In a film unit, a sprung arm and a hinged gate each turn on a vertical steel shaft. A bearing at each end of each shaft is wanted, the same part in all four places.

- Shaft: 10 mm steel.
- Housing: a 6 mm steel plate with a reamed 14 mm hole.
- The moving arm's face is 7 from the plate, and the bearing also has to locate it endways.
- Motion: the arm swings 30 degrees all day, the gate about 100 degrees at each roll change.
- Load: up to 1.1 kN sideways when film snags, and a few kilograms endways.
- Film dust about, and nobody will oil it.

Quantity: 1,200 a year.

Slow, partial turns without oil suit a plain plastic bearing better than balls. Acetal runs dry on steel and turns quickly from bar.

The shank is 14.06, a light press in the 14 hole, and as long as the plate is thick. A 20 mm flange stands 6.6 into the 7 mm gap. It carries the arm's weight and leaves 0.4 of play at each end of the shaft. The arm in turn keeps the bush from working out of its hole, so it needs no glue or clip.

The bore runs through shank and flange, 12.6 in all. At 1.1 kN the pressure is 1,100 / (10 x 12.6), about 9 MPa, which acetal takes for a short overload. The bore is reamed to 10.2: pressing closes it slightly, and the shaft must still turn freely when the two plates are a little out of line.

The part in CadQuery (millimetres):

```python
"""Dancer bush."""

import cadquery as cq

CAR_PLATE_T = 6
BUSH_T = 7

DANCER_BUSH = [
    (5.1, -CAR_PLATE_T),
    (7.03 - 0.5, -CAR_PLATE_T),
    (7.03, -CAR_PLATE_T + 0.5),
    (7.03, 0),
    (10, 0),
    (10, BUSH_T - 0.4 - 0.5),
    (10 - 0.5, BUSH_T - 0.4),
    (5.1 + 0.5, BUSH_T - 0.4),
    (5.1, BUSH_T - 0.4 - 0.5),
]  # the arm keeps it in its hole

result = cq.Workplane("XZ").polyline(DANCER_BUSH).close().revolve(360, (0, 0), (0, 1))
```
